Each of a model tender's four axles joins two metal wheels that stand on rails with up to 16 V between them, and must keep them insulated. The wheels have 2.5 mm bores, 2.2 mm long, and must sit 14.4 to 14.7 mm back to back. The axle turns with them in two acetal side frames, whose inner faces are 24.2 mm apart. Each frame has a 60° conical socket, with a 0.2 mm flat at its bottom; the bottoms are 25.75 mm apart. End float should be 0.1 to 0.4 mm. An end carries 0.12 N in running and up to 3.3 N under a hand's press, and drag must be tiny. Yearly need: 200,000.

Making the whole axle of plastic settles the insulation without bushes. I use acetal, in a grade with PTFE because it runs in acetal sockets.

It is 25.5 mm long, which leaves 0.25 mm of end float. The points are 50° cones in 60° sockets, rounded to 0.15 mm, so they touch only near the tip and friction acts on a very small radius.

Two 4 mm collars have their outer faces 14.5 mm apart. The wheels are pressed up to them, so the moulding sets the gauge, not the press operator. The seats are 2.56 mm, 0.06 mm over the bore, and grip its full length. Between the collars the body is 2.4 mm thick.

Two plates form the body, and a sleeve at each end forms seat and point. That keeps parting lines off the surfaces that must be round.

CAD program (FreeCAD, mm):

```python
"""Axle. One moulding, which insulates the wheels; they are pressed up to its shoulders, which set the gauge."""

from math import cos, radians, sin, tan
import FreeCAD as App
import Part
from FreeCAD import Vector

BACK_TO_BACK = 14.5
AXLE_L, AXLE_D, POINT_R, POINT_ANGLE = 25.5, 2.4, 0.15, 25
BORE_D, TIGHT, SHOULDER_D, SHOULDER_T = 2.5, 0.06, 4, 1


def on_point(angle):
    """A place on the rounding of the upper point, by its angle above the horizontal."""
    return POINT_R * cos(radians(angle)), AXLE_L / 2 - POINT_R + POINT_R * sin(radians(angle))


seat, shoulder = (BORE_D + TIGHT) / 2, BACK_TO_BACK / 2
apex = AXLE_L / 2 + POINT_R / sin(radians(POINT_ANGLE)) - POINT_R
half = [on_point(POINT_ANGLE), (seat, apex - seat / tan(radians(POINT_ANGLE))), (seat, shoulder),
        (SHOULDER_D / 2, shoulder), (SHOULDER_D / 2, shoulder - SHOULDER_T),
        (AXLE_D / 2, shoulder - 1.5 * SHOULDER_T)]
mid_r, mid_z = on_point((90 + POINT_ANGLE) / 2)

top, bottom = Vector(0, 0, AXLE_L / 2), Vector(0, 0, -AXLE_L / 2)
side = [Vector(r, 0, z) for r, z in half + [(r, -z) for r, z in half[::-1]]]
profile = Part.Wire(
    [Part.Arc(top, Vector(mid_r, 0, mid_z), side[0]).toShape()]
    + Part.makePolygon(side).Edges
    + [Part.Arc(side[-1], Vector(mid_r, 0, -mid_z), bottom).toShape(),
       Part.LineSegment(bottom, top).toShape()]
)

result = Part.Face(profile).revolve(Vector(0, 0, 0), Vector(0, 0, 1), 360)
Part.show(result)
```
